This flange carries the torque of a robot's wrist gear into the next link. z = 0 is the gear's output face, positive toward the link.

The gear has an Ø52 bore and eight M4 threads on a 62 mm circle, the first at 0°. The link has an Ø78 socket from z = 4 to 16. Eight radial M4 screws at z = 10, the first at 22.5°, reach 7.4 mm inside it and draw it tight. Two 4 mm dowels, half their 10 mm length in each piece, stand at 35 mm radius, at 56.25 and 123.75°. A dust seal rubs on the same Ø78 between gear and link.

A cable tube, Ø15.54 outside at this end and Ø14 inside, is fixed here and turns along. The motor's hollow shaft, Ø20, turns round the tube and ends at z = 1. A 20 × 28 × 4 seal on this shaft keeps the gear's grease off the tube; the seal's open end lies at z = −2.

Peak load: 120 N·m about the axis and 75 across it. 1,000 a year.

The link is held by friction: 8 screws × 3.5 kN × 0.15 × 0.039 m = 164 N·m, above the 120 peak. The gear's eight screws at the same preload give 130. Such preload on 7.4 mm of M4 thread asks for a strong alloy, so the flange is 7075, turned from bar.

The rim is Ø77.99, only 0.01 under the socket, because a looser fit would spend the screws' force on closing the gap. It runs the full 16 mm, so it also serves as track for the dust seal. Rim, pilot and tube seat are turned in one chucking.

A pilot 2 mm high centres the flange in the gear and holds the grease seal. The tube is pressed 9 mm deep against a lip. The gear's screw heads are sunk 4.5 mm, below the face that meets the socket's floor. The radial threads lie midway between them. The dowel holes are 0.02 mm under size and keep the dowels.

CAD program (CadQuery, mm):

```python
"""Output flange 20. Here the gear's output face is z = 3, and the link lies toward -z: the brief's z is 3 minus this one."""

import math
import cadquery as cq

JOINT_GAP = 1                    # between two links that turn on each other
LEAD_IN, DOWEL_LEAD = 0.5, 0.3
SLIP = 0.06                      # off the diameter of a spigot
LINK_PLAY = 0.01                 # off the diameter of a link's spigot, on which the radial screws draw its socket tight
DOWEL_FIT = 0.02                 # off the diameter of a hole that keeps its dowel
SINK = 0.4                       # countersunk heads lie this far under a round face
OUTPUT_SCREWS = 8

branch_d, socket_d, socket_depth = 96, 78, 12
output_pcd, output_screw, output_turn, spline_d = 62, (4, 20), 0, 52
link_screw, link_screws, link_dowel, dowel_turn = (4, 16), 8, (4, 10, 35, 33.75), 90
output_z, pocket_d, pocket_z = 3, 46, -10
output_seal, tube = (20, 28, 4), (16, 14)

PILOT = 2
TUBE_SEAT = 2
flange_z, flange_top = -JOINT_GAP - socket_depth, output_z + PILOT
tube_seat = tube[0] - 0.5  # both ends of the cable tube are turned to this
PITCH = {3: 0.5, 4: 0.7, 5: 0.8, 6: 1, 8: 1.25, 10: 1.5, 12: 1.75, 20: 2.5}
TAP_DRILL = {3: 2.5, 4: 3.3, 5: 4.2, 6: 5, 8: 6.8, 10: 8.5, 12: 10.2, 20: 17.5}
CLEAR = {3: 3.4, 4: 4.5, 5: 5.5, 6: 6.6, 8: 9, 10: 11, 12: 13.5}
COUNTERBORE = {3: 6, 4: 8, 5: 10, 6: 11, 8: 14, 10: 18}


def polar(r, angle):
    return r * math.cos(math.radians(angle)), r * math.sin(math.radians(angle))


def evenly(count, turn=0):
    return [turn + 360 * k / count for k in range(count)]


def turned(points):
    """An outline (r, z) revolved about z."""
    return cq.Workplane("XZ").polyline(points).close().revolve(360, (0, 0, 0), (0, 1, 0))


def tapped(d, depth):
    """A blind thread down from z = 0, drilled three pitches deeper."""
    core, floor = TAP_DRILL[d] / 2, depth + 3 * PITCH[d]
    return turned([(0, 1), (d / 2, 1), (d / 2, -depth), (core, -depth), (core, -floor), (0, -floor - 0.6 * core)])


def reamed(d, fit, depth, lead):
    """A blind hole for a dowel, up from z = 0; fit is added to its diameter."""
    r, core, floor = (d + fit) / 2, d / 2 - 0.1, depth + 0.6
    return turned([(0, 0), (r + lead, 0), (r, lead), (r, depth), (core, depth), (core, floor), (0, floor + 0.6 * core)])


def thread_depth(screw, grip):
    return math.ceil(screw[1] - grip + 2 * PITCH[screw[0]])


rim, pilot, tube_z = (socket_d - LINK_PLAY) / 2, (spline_d - SLIP) / 2, pocket_z + TUBE_SEAT
seal, floor = output_seal[1] / 2, flange_top - output_seal[2]
pocket, seat, bore = pocket_d / 2, tube_seat / 2, tube[1] / 2

flange = (
    cq.Workplane("XZ")
    .moveTo(pocket + LEAD_IN, flange_z)
    .lineTo(rim - 1, flange_z)
    .lineTo(rim, flange_z + 1)
    .lineTo(rim, output_z - LEAD_IN)
    .lineTo(rim - LEAD_IN, output_z)
    .lineTo(pilot, output_z)
    .lineTo(pilot, flange_top - LEAD_IN)
    .lineTo(pilot - LEAD_IN, flange_top)
    .lineTo(seal + LEAD_IN, flange_top)
    .lineTo(seal, flange_top - LEAD_IN)
    .lineTo(seal, floor)
    .lineTo(seat + LEAD_IN, floor)
    .lineTo(seat, floor - LEAD_IN)
    .lineTo(seat, tube_z)
    .lineTo(bore, tube_z)
    .lineTo(bore, pocket_z + 1.5)
    .tangentArcPoint((bore + 1.5, pocket_z), relative=False)
    .lineTo(pocket - 1, pocket_z)
    .tangentArcPoint((pocket, pocket_z - 1), relative=False)
    .lineTo(pocket, flange_z + LEAD_IN)
    .close()
    .revolve(360, (0, 0, 0), (0, 1, 0))
)

# screws to the gear's output, their heads sunk in the link's side
link_side = cq.Workplane(cq.Plane(origin=(0, 0, flange_z), xDir=(1, 0, 0), normal=(0, 0, -1)))
flange = (
    flange.copyWorkplane(link_side)
    .polarArray(output_pcd / 2, output_turn, 360, OUTPUT_SCREWS)
    .cboreHole(CLEAR[output_screw[0]], COUNTERBORE[output_screw[0]], output_screw[0] + 0.5)
)

# radial threads for the link's screws
link_thread = thread_depth(link_screw, (branch_d - socket_d) / 2 - SINK) + 1
thread = (
    tapped(link_screw[0], link_thread)
    .rotate((0, 0, 0), (0, 1, 0), 90)
    .translate((rim, 0, flange_z + socket_depth / 2))
)
for angle in evenly(link_screws, 180 / link_screws):
    flange = flange.cut(thread.rotate((0, 0, 0), (0, 0, 1), angle))

# The two dowels that clock a link and take the torque that its socket's grip doesn't.
dowel_d, dowel_length, dowel_r, spread = link_dowel
dowel_hole = reamed(dowel_d, -DOWEL_FIT, dowel_length / 2, DOWEL_LEAD)
for angle in (dowel_turn - spread, dowel_turn + spread):
    flange = flange.cut(dowel_hole.translate((*polar(dowel_r, angle), flange_z)))

result = flange
```
